- Holds a stack of thin aluminium jet tiers down on a boiler floor, in oil vapour at about 220 °C and under vacuum.
- Datum: the floor's upper face. The rod is fixed there on the axis and rises through the stack.
- The stack's top face lies 361.9 up and has a 6.6 mm hole.
- On it stands a spring: 12 outside, 8.8 inside, 19 free, 12.7 N/mm. It should press with 50 N, and never more than 75 N.
- Above the spring: a washer, 12 x 1 with 4.3 bore, and an M4 nut 3.2 high, of phosphor bronze.
- A closed cap hangs above, its inside 386 up.
- The owner undoes the nut for cleaning, and must get the same spring force again without measuring.
- 400 a year.

To press with 50 N the spring must be squeezed by 3.9 mm, to 15.1. The washer therefore belongs 377 above the floor. I put a shoulder there: the rod is 6 mm thick up to 377 and M4 above. The owner tightens the nut until it stops, and the spring is squeezed by the same amount every time.

A 3 mm relief, 1.1 long, separates shoulder and thread. The 1 mm washer sits round it, so the nut can clamp fully. At this weakest section the spring's worst 75 N gives 75 / 7.1 = 11 MPa, and tightening the nut adds to that.

The end stands at 383, which shows 1.8 mm of thread above the nut and stays 3 mm under the cap.

The rod is turned from 6 mm stainless 304 bar, which stays clean in hot oil and can be stud-welded to the floor. The bronze nut does not gall on it. Stud welding melts away some of the rod's foot, and each millimetre lost would add 12.7 N to the spring's force. The model shows the rod as welded, so the blank is made longer at the foot by what trial welds lose.

The model, in FreeCAD:

```python
"""Tie rod, at its length after welding."""

import FreeCAD as App
import Part
from FreeCAD import Vector

EDGE = 0.5
ROD_D, ROD_L, ROD_END_D, ROD_END_L, RELIEF_D, RELIEF_W = 6, 377, 4, 6, 3, 1.1

rod = Part.makeCylinder(ROD_D / 2, ROD_L)
relief = Part.makeCylinder(RELIEF_D / 2, ROD_L + RELIEF_W)
end = Part.makeCylinder(ROD_END_D / 2, ROD_END_L - RELIEF_W, Vector(0, 0, ROD_L + RELIEF_W))  # M4
rod = rod.multiFuse([relief, end]).removeSplitter()

top = [e for e in rod.Edges if abs(e.BoundBox.ZMin - (ROD_L + ROD_END_L)) < 1e-3
       and abs(e.BoundBox.ZMax - (ROD_L + ROD_END_L)) < 1e-3]
rod = rod.makeChamfer(EDGE, top)

result = rod
Part.show(result)
```
